One servo closes all five digits of a robot hand by winding cords. Design what it winds them on.

Heights count from the foot of the servo's spline. The top of the servo's case lies 0.5 mm below it. A bought double-arm horn sits on the spline. It is 23 mm long and 8 mm wide, and its arms lie between 2 and 4.5 mm height. The servo's M3 centre screw comes down from above and should hold everything on.

In 200° of turn, four finger cords must each come in by 24 mm and the thumb's by 11 mm. The cords are 0.8 mm braided nylon and pull 39 N each, at 1.2 N·m in all. Each is knotted to length during assembly, so the knots must stay within reach. The finger cords arrive about 7 mm up, the thumb's about 10.5 mm.

Knuckles leave a radius of 15 mm round the axis. A held bottle, being round, leaves 15 mm of height at 12 mm from the axis and 21 mm at 5 mm from it. Two a year.

Two different travels from one turn mean two groove radii. 24 mm in 200° needs 6.9 mm at the cord's middle, so the finger groove is cut to 6.5 mm radius. 11 mm needs 3.2 mm, so the thumb's is cut to 2.8 mm.

The finger groove is 3.4 mm wide, because four cords side by side take 3.2 mm. In a 3 mm groove one would ride up on the others and wind too much. That still leaves the thumb's single cord 1.6 mm.

I turn it from acetal, which is smooth to the cords and easy to cut. The outside is 24 mm across, just more than the horn's length, and the top is at 13.5 mm. An 8 mm slot across the underside takes the horn's arms, so they carry the torque and the centre screw only clamps.

The thin core under the thumb groove has a 3.4 mm bore through it. Of the torque it carries only the thumb cord's 0.12 N·m, about 4 MPa, but the screw clamps through it and must be tightened lightly. Each cord passes through a 1.6 mm hole beside its own groove. The four finger knots lie at the sides of the lowest flange, clear of the horn, and the thumb's knot lies on top. It and the screw's head rise to about 16 mm, well under the bottle there.

Underneath, the finger knots would be out of reach while the spool is seated, for only 2.5 mm is left between it and the servo's case. So the lowest flange has two flats, 20 mm apart, and two 1.4 mm holes from flat to flat cross the finger cords' own holes. Each cord turns outward there and is knotted on the flat. The cords are threaded before the spool is seated. Then it is screwed down, and each cord is drawn tight and knotted from the palm's open side, with a needle to slide the knot home. A plain overhand knot, about 2.4 mm thick, reaches 13.4 mm from the axis, which leaves 1.6 mm to the knuckles for its trimmed end.

The model, in CadQuery:

```python
"""Spool."""

import math
import cadquery as cq

CLEAR = {3: 3.4, 4: 4.5, 5: 5.5, 6: 6.6, 8: 8.4}
CORD_HOLE = 1.6


def polar(r, degrees):
    return r * math.cos(math.radians(degrees)), r * math.sin(math.radians(degrees))


SPOOL_D = 24
SPOOL_Z0 = 2
SPOOL_H = 13.5
HORN = (23, 8, 4.5)  # a standard servo's 25-tooth double horn: length, width, height
SPOOL_GROOVES = ((6.5, 5.5, 8.9), (2.8, 9.9, 11.5))  # radius, from, to: shutting the hand winds 24 mm of a finger's cord and 11 of the thumb's
KNOT_HOLES = ([polar(7.6, a) for a in (60, 120, 240, 300)], [polar(4.2, 90)])  # each cord is knotted to length behind its own: the fingers' at the sides, the thumb's on top
KNOT_FLAT, KNOT_Z, KNOT_SIDE_HOLE = 10, 3.5, 1.4  # the flats for the fingers' knots, from the axis, and the height and diameter of the holes that lead out to them


def make_spool():
    """The horn lies in its slot and drives it; the servo's centre screw holds both on."""
    (big, a, b), (small, c, d), r = *SPOOL_GROOVES, SPOOL_D / 2
    spool = (
        cq.Workplane("XZ")
        .polyline([(CLEAR[3] / 2, SPOOL_Z0), (r, SPOOL_Z0), (r, a), (big, a), (big, b), (r, b), (r, c), (small, c), (small, d), (r, d), (r, SPOOL_H), (CLEAR[3] / 2, SPOOL_H)])
        .close()
        .revolve(360, (0, 0, 0), (0, 1, 0))
    )
    slot = cq.Workplane("XY").rect(2 * SPOOL_D, HORN[1]).extrude(HORN[2])
    flats = cq.Workplane("XY").pushPoints([(0, s * (KNOT_FLAT + r / 2)) for s in (1, -1)]).rect(2 * SPOOL_D, r).extrude(a)
    finger_holes = cq.Workplane("XY").pushPoints(KNOT_HOLES[0]).circle(CORD_HOLE / 2).extrude(a)
    # each runs from flat to flat, and serves two cords
    side_holes = cq.Workplane("XZ").pushPoints([(x, KNOT_Z) for x, _ in KNOT_HOLES[0][:2]]).circle(KNOT_SIDE_HOLE / 2).extrude(SPOOL_D, both=True)
    thumb_hole = cq.Workplane("XY", origin=(0, 0, d)).pushPoints(KNOT_HOLES[1]).circle(CORD_HOLE / 2).extrude(SPOOL_H)
    return spool.cut(slot).cut(flats).cut(finger_holes).cut(side_holes).cut(thumb_hole)


result = make_spool()
```
